- Housing under a sprue picker's arm, in which air turns the gripper by 90 degrees.
- Datum: the turning axis at the top face; depths run down.
- Arm plate above: four M5 screws, 31.5 to each side, 17 in front and 11 behind. A rib under it, 50 wide and 6 deep, locates the housing and ends at the axis. Behind it a clamp cap, 49.6 wide and as deep, reaches back past the housing.
- Gripper's pinion: 20 across its teeth, inserted from above, in two 12 x 24 x 6 bearings at depths 33 to 39 and 63 to 69.
- Rack piston: 16 across, 63.9 long, with an O-ring near each end, stroke 14.1, lying crosswise 12 in front of the axis at depth 51. Air at 0.6 MPa.
- Its end caps have rubber stops 1 mm proud, an O-ring of 2 mm cord, and four M3 screws on a 21 mm square.
- Three 4 mm air tubes and a 2.5 mm switch lead come down through the arm plate, on the axis. One tube coils above the pinion; the other two, for the end caps, and the lead go out at the back.
- Sprue pull: 100 N, 249 below the top. 500 a year.

The rack sets the width: 63.9 + 14.1 + two stops of 1 mm = 80. Precise bores cross in one block, so it is milled from 6061 and anodised, which gives the piston a hard bore.

A window 50.2 wide and 33 deep, open to the front, takes the arm plate's rib and leaves room for the coil. Its back wall is cut down by 6.5 for the clamp cap, and a 14 mm hole in that wall lets out the end caps' two tubes and the switch lead.

The pull bears on the bearings with 100 x 183 / 30 = 610 N above and 710 N below. Both are pressed into seats of 23.99, bored to 24 N7 (23.972 to 23.993), with a 21.5 bore between them that the pinion's teeth pass through. The rack's bore opens into it, where the teeth meet.

The rack's bore keeps 7 mm of wall in front, less 0.6 at six shallow flutes. Each end has a 21.6 recess, 1.5 deep, for the cap's O-ring. The piston's own O-rings go in from either end, as the opening to the pinion would cut them. They stand 0.2 proud of the bore all round, which a sharp edge would shave off, so both ends of the bore have a 0.5 mm lead-in chamfer. The lower front and back edges have 3 mm chamfers.

The model, in build123d:

```python
"""Wrist body."""

from collections import namedtuple
from math import radians, tan
from build123d import *

X, Y, Z = Vector(1, 0, 0), Vector(0, 1, 0), Vector(0, 0, 1)
CUT = Mode.SUBTRACT
LEAD = 0.5  # lead-in chamfer
TIGHT = 0.02
PITCH = {3: 0.5, 4: 0.7, 5: 0.8, 6: 1, 8: 1.25, 10: 1.5, 12: 1.75}  # ISO 261
Holes = namedtuple("Holes", "kind d depth way spots through pitch sink")


def plain(d, depth, way, spots, through=True, sink=None):
    return Holes("plain", d, depth, way, [Vector(p) for p in spots], through, None, sink)


def tapped(d, depth, way, spots, through=False, pitch=None, sink=None):
    return Holes("tapped", d, depth, way, [Vector(p) for p in spots], through, pitch or PITCH[d], sink)


def fitted(d, depth, way, spots, through=True):
    """Reamed or bored, with a lead-in where the tool enters: to H7, but a bearing's seat to N7."""
    return Holes("fitted", d, depth, way, [Vector(p) for p in spots], through, None, None)


def flat(d, depth, way, spots):
    """A recess with a flat floor."""
    return Holes("flat", d, depth, way, [Vector(p) for p in spots], False, None, None)


def core_size(holes):
    return round(holes.d - holes.pitch + 0.001, 1)


def drilled_depth(holes):
    return holes.depth + 3 * holes.pitch if holes.kind == "tapped" and not holes.through else holes.depth


def on(spot, way, x=None):
    """The place at spot whose z points along way."""
    return Plane(origin=Vector(spot), z_dir=way, x_dir=x).location


def outline(corners, plane=Plane.XY):
    """A face through corners (u, v) or (u, v, radius)."""
    face = Face(Wire.make_polygon([c[:2] for c in corners]))
    for c in corners:
        if len(c) > 2:
            face = face.fillet_2d(c[2], [face.vertices().sort_by_distance((*c[:2], 0))[0]])
    return plane * (face if face.normal_at().Z > 0 else -face)


def spun(profile):
    return Solid.revolve(outline(profile, Plane.XZ), 360, Axis.Z)


def block(xs, ys, zs, mode=Mode.ADD):
    with Locations(Vector(*(sum(s) / 2 for s in (xs, ys, zs)))):
        Box(*(abs(s[1] - s[0]) for s in (xs, ys, zs)), mode=mode)


def drill(*sets):
    for h in sets:
        r, end = h.d / 2, h.depth + 0.5 * h.through
        if h.sink:
            mouth = [(h.sink[0] / 2, 0.01), (h.sink[0] / 2, -h.sink[1]), (r, -h.sink[1])]
        elif h.kind == "fitted":
            lead = LEAD if h.d > 6 else 0.3
            mouth = [(r + lead + 0.01, 0.01), (r, -lead)]
        else:
            mouth = [(r, 0.01)]
        foot = [(r, -end)]
        if h.kind == "tapped" and not h.through:
            r, end = core_size(h) / 2, drilled_depth(h)
            foot += [(r, -h.depth), (r, -end)]
        point = r * tan(radians(20)) if h.kind in ("plain", "tapped") and not h.through else 0
        tool = spun([(0, 0.01), *mouth, *foot, (0, -end - point)])
        add([on(p, h.way) * tool for p in h.spots], mode=CUT)


def lead_in(d, spot, way):
    """Chamfers a fitted bore where the tool comes out."""
    add(on(spot, way) * spun([(0, 0.01), (d / 2 + LEAD + 0.01, 0.01), (d / 2, -LEAD), (0, -LEAD)]), mode=CUT)


ARM_RIB = 6
ARM_RIB_X = 25
WRIST_X, WRIST_Y, WRIST_H = 40, (-27, 21), 69
WRIST_SCREWS = [(s * 31.5, y) for s in (-1, 1) for y in (-17, 11)]
WINDOW_X, WINDOW_BACK, WINDOW_H, WINDOW_R, WINDOW_SILL = ARM_RIB_X + 0.1, 14, 33, 7, ARM_RIB + 0.5
RACK_BORE, RACK_Y, RACK_Z = 16, -12, -51
BEARING_6901 = (12, 24, 6, 15.8)
WRIST_CAP_SCREW = 10.5
FLUTE_W, FLUTE_DEPTH, FLUTE_Z, WRIST_CHAMFER = 2.4, 0.6, range(-61, -35, 5), 3
CAP_CORNERS = [(a * WRIST_CAP_SCREW, b * WRIST_CAP_SCREW) for a in (-1, 1) for b in (-1, 1)]
WRIST_HOLES = [
    tapped(5, 13, Z, [(x, y, 0) for x, y in WRIST_SCREWS]),
    plain(21.5, WRIST_H - WINDOW_H, Z, [(0, 0, -WINDOW_H)]),
    fitted(BEARING_6901[1] - TIGHT / 2, BEARING_6901[2], Z, [(0, 0, -WINDOW_H)], through=False),
    fitted(BEARING_6901[1] - TIGHT / 2, BEARING_6901[2], -Z, [(0, 0, -WRIST_H)], through=False),
    fitted(RACK_BORE, 2 * WRIST_X - 1.5, X, [(WRIST_X - 1.5, RACK_Y, RACK_Z)]),
    *(flat(21.6, 1.5, s * X, [(s * WRIST_X, RACK_Y, RACK_Z)]) for s in (-1, 1)),
    *(tapped(3, 7.5, s * X, [(s * WRIST_X, RACK_Y + a, RACK_Z + b) for a, b in CAP_CORNERS]) for s in (-1, 1)),
]
WRIST_TUBE_WAY = plain(14, WRIST_Y[1] - WINDOW_BACK, Y, [(0, WRIST_Y[1], -16)])


def wrist_window():
    return outline([(-WINDOW_X, -40), (WINDOW_X, -40), (WINDOW_X, WINDOW_BACK, WINDOW_R), (-WINDOW_X, WINDOW_BACK, WINDOW_R)])


def wrist_section():
    return outline([(WRIST_Y[0], 0), (WRIST_Y[0], WRIST_CHAMFER - WRIST_H), (WRIST_Y[0] + WRIST_CHAMFER, -WRIST_H), (WRIST_Y[1] - WRIST_CHAMFER, -WRIST_H), (WRIST_Y[1], WRIST_CHAMFER - WRIST_H), (WRIST_Y[1], 0)], Plane.YZ)


with BuildPart() as body:
    extrude(wrist_section(), WRIST_X, both=True)
    extrude(wrist_window(), -WINDOW_H, mode=CUT)
    block((-WINDOW_X, WINDOW_X), (0, WRIST_Y[1]), (-WINDOW_SILL, 0), CUT)
    for z in FLUTE_Z:
        block((-WRIST_X, WRIST_X), (WRIST_Y[0], WRIST_Y[0] + FLUTE_DEPTH), (z - FLUTE_W / 2, z + FLUTE_W / 2), CUT)
    drill(*WRIST_HOLES, WRIST_TUBE_WAY)
    lead_in(RACK_BORE, (1.5 - WRIST_X, RACK_Y, RACK_Z), -X)  # one of the piston's O-rings goes in at this end

result = body.part
```
